This is the left section of a conveyor's front wall, 25 a year. Positions are mm from its left end / below its top edge. The next section begins at 503.

Inside:
- leg: M6 threads 36/100, 128
- two spacers: M6 threads 151 and 404/40, 91
- shaft bearing, axis 85/55, pulling 130 N along the wall: M6 bolts 93/81, 77/29
- belt tensioner: M4 screws 19/44, 66

Outside, all held by screws:
- air bracket: M6, 18/102, 128
- stop button: M4, 63/43, 107/67; lead 5 mm thick at 56/69
- uprights: M5, 133 and 270/48, 76
- guide bracket: M5, 354/58, 84
- joining plate: M6, 482/46, 92, 117 and 464/13

On top are a 4 mm dowel at 220 and an M4 screw at 105, both 4 mm out from the inner face. Lugs circle the shaft at 59 mm radius and return below it. Operators stand close. The machine runs on mains, and the screws into leg and spacers must earth this wall.

Most neighbours are screwed into this wall, so thread length sets its thickness. Eight millimetres of 6061-T6 gives M6 a thread of 1.3 diameters, and the top edge has room for the dowel and the M4 screw on its centre line.

The returning lugs reach 55 + 59 = 114 mm below the top. I make the wall 140 mm high, so it hides them with 26 mm to spare. It ends 0.3 mm short of the seam so that the sections never jam end to end.

A laser cuts the outline, and a jig places the holes. Leg and spacers have their own threads, so their holes here are plain and countersunk, which leaves the outside flat. The other screw holes in its face are tapped through. An 8.5 mm hole takes the button's lead in a rubber sleeve. The upper left corner is rounded to 70 mm, since people pass close by it. Clear anodising finishes the plate. It insulates, so the countersinks and threads are masked and stay bare: there the screws bond the wall to the earthed leg and spacers.

The model, in FreeCAD:

```python
"""Front tail plate.

X runs from its left end and Z up from its top edge, so depths below that edge are negative.
Y runs to the rear from the conveyor's middle: the inner face lies at -72, the outer at -80.
"""

import math
import FreeCAD as App
import Part
from FreeCAD import Vector

REAR = Vector(0, 1, 0)
DOWN = Vector(0, 0, -1)
PLATE, PLATE_H = 8, 140
INSIDE = 72  # half the width between the side plates
OUTSIDE = INSIDE + PLATE
TAIL_R = 70
SEAM, SEAM_GAP, SPLICE_PITCH, SPLICE_Z = 503, 0.6, 42, (-46, -92)
SPACER_X = (151, 404)
SPACER_Z = (-40, -91)
LEG_X = 36
LEG_Z = (-100, -128)
SHEET = 1.5
SLEEVE_D = 8.5  # cable way
GUARD_Z = 6
TAIL_X, AXLE_Z = 85, -55
BLOCK_PITCH = 52
STAGGER = 16
DRAW_X = (14, 24)
BRACKET_X = 354
TOWER_X = 258
UPRIGHT_X = 12
DOWEL_AT = (-38, INSIDE + PLATE / 2)
PUSHER_X = 133
MID_X = 723
STOP_WAY = (-29, -14)
PITCH = 0.7  # of the M4 thread
CLEAR = 6.6
SUNK_D = 13.44


def grid(xs, zs):
    """All points with these coordinates."""
    return [(x, z) for x in xs for z in zs]


def pair(pitch, middle=0):
    return middle - pitch / 2, middle + pitch / 2


def hole(x, z, d):
    """A cutter right through the plate."""
    return Part.makeCylinder(d / 2, PLATE + 2, Vector(x, -OUTSIDE - 1, z), REAR)


SPACER_SCREWS = grid(SPACER_X, SPACER_Z)
LEG_SCREWS = grid((LEG_X,), LEG_Z)
DRAW_BLOCK_SCREWS = grid((sum(DRAW_X) / 2,), pair(22, AXLE_Z))
BRACKET_SCREWS = grid((BRACKET_X,), (-58, -84))
UPRIGHTS = (PUSHER_X, TOWER_X + UPRIGHT_X)
UPRIGHT_SCREWS = grid(UPRIGHTS, (-48, -76))
STATION_BOLTS = grid((SEAM - SPLICE_PITCH / 2,), SPLICE_Z) + [(MID_X - 259, -13), (MID_X - 241, -117)]
# They are staggered, so that the block can't turn on them.
TAKE_UP_BOLTS = list(zip(pair(-STAGGER, TAIL_X), pair(BLOCK_PITCH, AXLE_Z)))
STOP_BASE_SCREWS = [(TAIL_X - 22, AXLE_Z + 12), (TAIL_X + 22, AXLE_Z - 12)]
AIR_BRACKET_SCREWS = grid((18,), (-102, -128))

# outline, with the two rounded corners at the left end
long = SEAM - SEAM_GAP / 2
foot_r = 3
c = 1 - math.sqrt(0.5)
p1 = Vector(foot_r, -OUTSIDE, -PLATE_H)
p2 = Vector(long, -OUTSIDE, -PLATE_H)
p3 = Vector(long, -OUTSIDE, 0)
p4 = Vector(TAIL_R, -OUTSIDE, 0)
p5 = Vector(0, -OUTSIDE, -TAIL_R)
p6 = Vector(0, -OUTSIDE, -PLATE_H + foot_r)
outline = Part.Wire([
    Part.LineSegment(p1, p2).toShape(),
    Part.LineSegment(p2, p3).toShape(),
    Part.LineSegment(p3, p4).toShape(),
    Part.Arc(p4, Vector(c * TAIL_R, -OUTSIDE, -c * TAIL_R), p5).toShape(),
    Part.LineSegment(p5, p6).toShape(),
    Part.Arc(p6, Vector(c * foot_r, -OUTSIDE, -PLATE_H + c * foot_r), p1).toShape(),
])
plate = Part.Face(outline).extrude(REAR * PLATE)

cutters = []

# countersunk clearance holes
for x, z in SPACER_SCREWS + LEG_SCREWS:
    cutters.append(hole(x, z, CLEAR))
    cutters.append(Part.makeCone(SUNK_D / 2, 0, SUNK_D / 2, Vector(x, -OUTSIDE, z), REAR))

# threads that run out through the plate
for d, points in ((4, DRAW_BLOCK_SCREWS + STOP_BASE_SCREWS),
                  (5, UPRIGHT_SCREWS + BRACKET_SCREWS),
                  (6, TAKE_UP_BOLTS + STATION_BOLTS + AIR_BRACKET_SCREWS)):
    cutters += [hole(x, z, d) for x, z in points]

cutters.append(hole(TAIL_X + STOP_WAY[0], AXLE_Z + STOP_WAY[1], SLEEVE_D))

# tail guard screw: the thread ends two pitches past it, with the tap drill three pitches deeper
guard_at = Vector(105, -INSIDE - PLATE / 2, GUARD_Z + SHEET)
cutters.append(Part.makeCylinder(4 / 2, 16 + 2 * PITCH, guard_at, DOWN))
cutters.append(Part.makeCylinder(3.3 / 2, 16 + 5 * PITCH, guard_at, DOWN))

# dowel hole with its drill point
dowel_at = Vector(TOWER_X + DOWEL_AT[0], -DOWEL_AT[1], 0)
cutters.append(Part.makeCylinder(2, 10, dowel_at, DOWN))
cutters.append(Part.makeCone(2, 0, 1.2, dowel_at + DOWN * 10, DOWN))

for cutter in cutters:
    plate = plate.cut(cutter)

result = plate.removeSplitter()
Part.show(result)
```
